Design the front wall of a pallet shuttle's welded chassis, 100 a year. Coordinates are mm from the centreline and the belly's underside.

Side plates butt against it at x ±319–327 and ±439–447. Above 47 it shields moving decks, x ±332–518, up to 160; 4 mm gussets welded behind it at height 108–112 brace it outside the side plates. Below, the rails leave 910. The cover rests at 139, with M5 screws 26 behind the front at x ±97, ±291.

It carries:
- M8 buffers: (±487, 101), (±262, 41); the lower pair tows 300 N
- safety edge: M4 at x 0, ±170, ±370, height 96; lead (416, 94)
- 22 mm buttons: x 87, 140, 193, height 43
- stop button, 28 high, seated 13 behind the front on a 60 mm legend plate: (−135, 40); its bracket's M5 at (−185, 25), (−85, 25)
- M12 socket: (−55, 72)
- laser sensor, 56 wide: x 0, above 115; M5 at (±39, 125)
- distance sensor's view: (0, 40)
- rail sensors, 35 × 13: (±480.5, 58)
- upward pallet sensors, 44 × 20: x ±195, 32 behind the front; their brackets' M4 at x ±235, ±249
- vent slot, 28 × 6: (−200, 51); 4.2 mm pin holes: (47, 52), (55, 34)

One sheet can be wall, deck shield and cover support, so I cut it from 4 mm S235 by laser and fold it once. The laser sensor's two screw holes end 3 mm below the bend, which would pull them oval, so they are drilled after folding. It welds straight to the side plates.

The lower part is 894 mm wide to pass between the rails. Above 47 mm two ears spread to 1,040 mm, with their lower corners cut away. The top edge folds back into a flange reaching 40 mm behind the front. It carries the cover and stiffens the wall, except in the middle, where the laser sensor's notch cuts right through it. The flange ends at x ±322, 10 mm short of the decks, and 9 mm relief slots part it from the unfolded ears.

Notches in the flange clear the laser and pallet sensors. A 64 mm hole lets the stop button's seat lie 13 mm behind the surface, so its head stands out 15 mm instead of 28.

Four millimetres gives an M8 screw only three turns, so buffers get 10.5 mm holes for clinch nuts. The safety edge's M4 screws get nearly six turns and are tapped directly.

CAD program (CadQuery, mm):

```python
"""Front plate."""

import cadquery as cq

WIDTH, LENGTH, HEIGHT = 1040, 920, 160
BELLY_X, EAR_X, EAR_Z, EAR_CHAMFER = 447, 331, 47, (17, 31)
FRAME_TOP = 139
SHEET, BEND_R = 4, 4  # thickness and inside bend radius
FLANGE_X, FLANGE_DEPTH, RELIEF_Z = 322, 40, 124
CLEAR = {3: 3.4, 4: 4.5, 5: 5.5, 6: 6.6, 8: 9, 10: 11}
SUNK = 2.24  # head of an ISO 10642 screw, in diameters
CLINCH_HOLE = {4: 5.4, 5: 6.4, 6: 8.7, 8: 10.5}
COVER_SCREW_XS, COVER_SCREW_Y = (-291, -97, 97, 291), 434
SLOT_X, SLOT_Y, SLOT = 195, 428, (50, 22)
POD_X = 487
POD_Z = 101
BUFFER_X, BUFFER_Z = 262, 41  # with the buffers screwed out, their two M8 nuts take the eyes that a dead shuttle is towed by
RESCUE_X, RESCUE_Z, M12_HOLE = -55, 72, 12.5  # the socket that releases the travel brake lies under the safety edge
EDGE_Z = 96
CARRIER_SCREW_XS, EDGE_CABLE_X = (-370, -170, 0, 170, 370), 416
STOP_X = -135
STOP_Z = 40
STOP_HOLE = 64
STOP_SCREW = (50, 25)
BUTTON_XS, BUTTON_Z, PANEL_HOLE = (87, 140, 193), 43, 22.3  # IEC 60947-5-1
WINDOW, WINDOW_Z = (72, 30, 8), 40
VENT, PIN_HOLES = (-200, 51, 28, 6, -30), [(47, 52), (55, 34)]
LASER_W, LASER_LOW, LASER_SCREW = 56, 115, (39, 125)
RAIL_WINDOW = (480.5, 58, 37, 14)
GROMMET_HOLE = 12
BRACKET_NUTS = (18, 32)
PALLET_SENSOR = (44, 20, 42)
BOTH = (-1, 1)


def block(x0, x1, y0, y1, z0, z1):
    return cq.Workplane("XY", origin=(x0, y0, z0)).box(x1 - x0, y1 - y0, z1 - z0, centered=False)


PALLET_BRACKET_X = SLOT_X + PALLET_SENSOR[0] / 2
SLOT_DEPTH = LENGTH / 2 - SLOT_Y

half, knee = WIDTH / 2, FRAME_TOP - SHEET - BEND_R
side = [(BELLY_X, 0), (BELLY_X, EAR_Z), (half - EAR_CHAMFER[0], EAR_Z), (half, EAR_Z + EAR_CHAMFER[1]), (half, HEIGHT), (EAR_X, HEIGHT), (EAR_X, knee)]
wall = (
    cq.Workplane("XZ")
    .polyline(side + [(-x, z) for x, z in reversed(side)])
    .close()
    .extrude(-SHEET)
    .edges("|Y")
    .filter(lambda e: e.Center().z > knee + 1 or abs(e.Center().x) > BELLY_X + 1 or e.Center().z < 1)
    .fillet(4)
)

# round seats that are open to the top edge
seat_d = EAR_X - FLANGE_X
wall = (
    wall.pushPoints([(s * (EAR_X + FLANGE_X) / 2, RELIEF_Z + 3 + HEIGHT / 2) for s in BOTH])
    .slot2D(HEIGHT + seat_d, seat_d, 90)
    .cutBlind(-SHEET)
)

x, z, w, h = RAIL_WINDOW
window = cq.Sketch().rect(WINDOW[0], WINDOW[1]).vertices().fillet(WINDOW[2])
wall = (
    wall.pushPoints([(s * x, z) for s in BOTH])
    .rect(w, h)
    .cutBlind(-SHEET)
    .pushPoints([(0, WINDOW_Z)])
    .placeSketch(window)
    .cutBlind(-SHEET)
    .pushPoints([VENT[:2]])
    .slot2D(*VENT[2:])
    .cutBlind(-SHEET)
)

for points, d in (
    ([(s * POD_X, POD_Z) for s in BOTH] + [(s * BUFFER_X, BUFFER_Z) for s in BOTH], CLINCH_HOLE[8]),
    ([(STOP_X, STOP_Z)], STOP_HOLE),
    ([(RESCUE_X, RESCUE_Z)], M12_HOLE),
    ([(x, EDGE_Z) for x in CARRIER_SCREW_XS], 4),
    ([(EDGE_CABLE_X, EDGE_Z - 2)], GROMMET_HOLE),
    ([(x, BUTTON_Z) for x in BUTTON_XS], PANEL_HOLE),
    (PIN_HOLES, 4.2),
):
    wall = wall.pushPoints(points).circle(d / 2).cutBlind(-SHEET)

bend = SHEET + BEND_R  # outside bend radius
flange = (
    cq.Workplane("YZ")
    .moveTo(0, knee - 1)
    .lineTo(SHEET, knee - 1)
    .lineTo(SHEET, knee)
    .tangentArcPoint((bend, FRAME_TOP - SHEET), relative=False)
    .lineTo(FLANGE_DEPTH, FRAME_TOP - SHEET)
    .lineTo(FLANGE_DEPTH, FRAME_TOP)
    .lineTo(bend, FRAME_TOP)
    .tangentArcPoint((0, knee), relative=False)
    .close()
    .extrude(FLANGE_X, both=True)
)

part = wall.union(flange)
part = part.cut(block(-LASER_W / 2 - 1, LASER_W / 2 + 1, -1, FLANGE_DEPTH + 1, LASER_LOW - 1, HEIGHT))
for s in BOTH:
    part = part.cut(block(s * SLOT_X - SLOT[0] / 2, s * SLOT_X + SLOT[0] / 2, SLOT_DEPTH - SLOT[1] / 2, FLANGE_DEPTH + 1, knee, HEIGHT))

part = (
    part.copyWorkplane(cq.Workplane("XY", origin=(0, 0, FRAME_TOP)))
    .pushPoints([(s * (PALLET_BRACKET_X + x), SLOT_DEPTH) for s in BOTH for x in BRACKET_NUTS])
    .cskHole(CLEAR[4], SUNK * 4, 90, SHEET)
    .pushPoints([(x, LENGTH / 2 - COVER_SCREW_Y) for x in COVER_SCREW_XS])
    .hole(CLINCH_HOLE[5], SHEET)
)
part = (
    part.copyWorkplane(cq.Workplane("XZ"))
    .pushPoints([(s * LASER_SCREW[0], LASER_SCREW[1]) for s in BOTH] + [(STOP_X + s * STOP_SCREW[0], STOP_SCREW[1]) for s in BOTH])
    .cskHole(CLEAR[5], SUNK * 5, 90, SHEET)
)

result = part
```
